Behind a toy's tinted visor, 38 LEDs must show as separate dots. Your part holds the visor in, carries the LED board and keeps the dots apart. 30,000 a year.

Datum: four head boss faces, z forward, y from the window's widest line.

- Bosses, 2.2 mm screws: (±10, 31.8), (±21.5, −25.1).
- Window: a full oval, 72.8 wide, y −23.7 to 29 (superellipse, exponent 2.66 above y 0 and 3 below). Visor flange back: z 6.1. Visor inside: domed, z 9.2 at its crown, radius 328.
- Board: 59 × 32, centred at y 0, front at z 1.0. Screws (±25.5, 0); 1.8 mm holes (±12, 14).
- Light-pipe plate: 44 × 25, centred at y 4, front at z 6.6, with 1.6 mm studs forward and 3.1 mm holes at (±12, 14).
- Eyes: centred (±16, 3.3), rows of 2, 4, 4, 4, 2, pitch 2.4 across, 2.9 up. Smile: (±1.2, −5.4), (±3.6, −5.4), (±5.5, −2.5).

A 50 N thumb push on the visor lands on your part.

One dark ABS moulding does all three jobs, which keeps cells, pipes and LEDs in line without adjustment. It is a tray, open at the back.

Its floor is the mask. It follows the visor's dome 0.3 mm behind it, so little light can creep sideways. Each dot has a straight 1.85 mm hole for its 1.6 mm stud. At 2.4 mm pitch that leaves 0.55 mm of wall, the thinnest wall in the part.

The tray's rim stands 0.1 mm behind the visor's flange and keeps it in the window. Four ears, 2.5 mm thick, take the head's screws, which are 8 mm long and reach 5.5 mm into the bosses. A 50 N push in the middle gives 12.5 N an ear at about 3 mm, or 8 MPa. Near the lower edge two ears share it, at 16 MPa. Over a lower corner nearly all 50 N lands on one ear, at about 31 MPa, and ABS yields at about 40. Ears of 1.6 mm would see 76 MPa there. The rim bends with the ear, at an arm that runs to the middle of its wall. At the 1.4 mm that it has elsewhere, it would see about 57 MPa over a 10 mm width. So it grows inward to 2.5 mm over that width at each ear, which brings it to about 20 MPa and stays over 1 mm clear of the board. A lower corner is where I would test it.

Two bosses carry the board. Two posts pass through the pipe plate's 3.1 mm holes and end in 1.5 mm pins for the board, so one pair of posts lines up both. All of them lie along the mould's pull.

The model, in build123d:

```python
"""Light frame. The brief's datum lies at y 122, z 9.5 here; x, y and z run the same way."""

from functools import cache
from math import cos, pi, radians, sin, tan
from build123d import *

THIN = 1.6  # the visor's wall, and how far the rim reaches behind the head's bosses
BOSS_DRAFT, PILOT_DRAFT = 1, 0.7
SMALL = dict(d=2.2, pilot=1.75, clear=2.5, boss=4.6, well=4.8, tube=7.4, head=4.2, high=1.83)  # thread-forming screw 2.2


def pair(*places):
    """Each place on the left and on the right."""
    return [(hand * x, *rest) for x, *rest in places for hand in (1, -1)]


HEAD_Y = 122
WINDOW = (36.4, 98.3, 151, HEAD_Y, 2.66, 3)
VISOR_CROWN, VISOR_R, VISOR_Y = 20.3, 330, (WINDOW[1] + WINDOW[2]) / 2
VISOR_BACK = 15.6
VISOR_PLAY = 0.1
MASK_GAP = 0.3
FRAME_SCREWS = pair((10, 153.8), (21.5, 96.9))
FRAME_SEAT = 9.5
FRAME_EAR, FRAME_ROOT = 2.5, 10  # thickness of the ears and of the rim at each ear, and the width over which the rim has it
DOT_X, DOT_Y, DOT_D, EYE_X, EYE_Y = 2.4, 2.9, 1.6, 16, 125.3
EYE = [(EYE_X + column * DOT_X, EYE_Y + row * DOT_Y) for row in (2, 1, 0, -1, -2) for column in (-1.5, -0.5, 0.5, 1.5) if abs(row) < 2 or abs(column) < 1]
SMILE = [(column * DOT_X, EYE_Y + row * DOT_Y) for column, row in ((0.5, -3), (1.5, -3), (2.3, -2))]
DOTS = pair(*EYE, *SMILE)
MASK_BACK = 16.1
FACE_Z = 10.5
FACE_SCREWS = pair((25.5, HEAD_Y))
FACE_PINS = pair((12, 136))


def slope(angle):
    return tan(radians(angle))


def oval(half, low, high, mid, above, below, taper=0):
    """A full oval, widest at mid; taper draws its upper half in."""
    points = []
    for k in range(40):
        c, s = sin(k * pi / 20), -cos(k * pi / 20)
        full, rise = (above, high - mid) if s > 0 else (below, mid - low)
        r = (abs(c) ** full + abs(s) ** full) ** (-1 / full)
        points.append((half * r * c * (1 - taper * max(r * s, 0) ** 2), mid + rise * r * s))
    return Face(Wire([Edge.make_spline(points, periodic=True, parameters=list(range(41)))]))


def inside(outline, by):
    half, low, high, *rest = outline
    return oval(half - by, low + by, high - by, *rest)


def at(z, face):
    return Pos(0, 0, z) * face


def posts(places, d, tip, root, draft=BOSS_DRAFT, mode=Mode.ADD):
    """Round posts or holes along z, d across at the tip and growing toward the root."""
    long = abs(root - tip)
    radii = (d / 2, d / 2 + long * slope(draft))
    with Locations(*[(x, y, (tip + root) / 2) for x, y in places]):
        if draft:
            Cone(*(radii if root > tip else radii[::-1]), long, mode=mode)
        else:
            Cylinder(d / 2, long, mode=mode)


def holes(places, d, start, end, draft=0):
    posts(places, d, start, end, draft, Mode.SUBTRACT)


def pilots(places, screw, mouth, floor):
    """Drafted pilot holes for thread-forming screws, each with a lead-in."""
    holes(places, screw["pilot"] - 2 * (abs(floor - mouth) - 3) * slope(PILOT_DRAFT), floor, mouth, PILOT_DRAFT)
    holes(places, screw["pilot"], mouth + (0.4 if floor > mouth else -0.4), mouth, 35)


def visor_dome(inset):
    with BuildPart() as dome:
        loft([at(z, inside(WINDOW, inset + (z - VISOR_BACK) * slope(1))) for z in (VISOR_BACK - inset, VISOR_CROWN + 1)], ruled=True)
        with Locations((0, VISOR_Y, VISOR_CROWN - VISOR_R)):
            Sphere(VISOR_R - inset, rotation=(90, 0, 0), mode=Mode.INTERSECT)
    return dome.part


def light_room(grown=0):
    """The hollow of the light frame."""
    with BuildPart() as room:
        add(visor_dome(THIN + MASK_GAP + 1.2 - grown))
        split(bisect_by=Plane.XY.offset(MASK_BACK + grown), keep=Keep.BOTTOM)
        loft([at(FRAME_SEAT - THIN - 1, inside(WINDOW, 1.2 - grown)), at(VISOR_BACK - THIN + grown, inside(WINDOW, 1.4 - grown))], ruled=True)
    return room.part


@cache
def make_light_frame():
    """A dark tray whose rim keeps the visor in its window. Its domed floor is the mask, with a cell for each dot."""
    back = FRAME_SEAT - THIN
    with BuildPart() as roots:  # where the rim is thicker, at each ear
        for x, y in FRAME_SCREWS:
            loft([Pos(x, y, z) * Face.make_rect(wide, 20) for z, wide in ((FRAME_SEAT - 4, FRAME_ROOT), (VISOR_BACK, FRAME_ROOT + 0.4))], ruled=True)
        loft([at(FRAME_SEAT - 5, inside(WINDOW, FRAME_EAR - 0.3)), at(VISOR_BACK + 1, inside(WINDOW, FRAME_EAR))], ruled=True, mode=Mode.SUBTRACT)
    with BuildPart() as room:
        add(light_room())
        add(roots.part, mode=Mode.SUBTRACT)
    with BuildPart() as frame:
        loft([at(back, inside(WINDOW, -0.2)), at(VISOR_BACK - VISOR_PLAY, inside(WINDOW, 0))], ruled=True)
        add(visor_dome(THIN + MASK_GAP))
        with BuildSketch(Plane.XY.offset(FRAME_SEAT - FRAME_EAR)):  # ears for its four screws
            for screw in FRAME_SCREWS:
                SlotCenterPoint(Vector(screw) + Vector(0, 2.5 if screw[1] < HEAD_Y else -2), screw, SMALL["boss"])
        extrude(amount=FRAME_EAR)
        add(room.part, mode=Mode.SUBTRACT)
        holes(FRAME_SCREWS, SMALL["clear"], FRAME_SEAT - FRAME_EAR, FRAME_SEAT)
        # two bosses and two pins carry the face board; the pins also guide the diffuser into the cells
        posts(FACE_SCREWS, SMALL["boss"], FACE_Z, MASK_BACK + 0.3)
        pilots(FACE_SCREWS, SMALL, FACE_Z, MASK_BACK)
        posts(FACE_PINS, 2.6, FACE_Z, MASK_BACK)
        posts(FACE_PINS, 1.5, FACE_Z - 2, FACE_Z, 2)
        holes(DOTS, DOT_D + 0.25, MASK_BACK, VISOR_CROWN)
    return frame.part


result = make_light_frame()
```
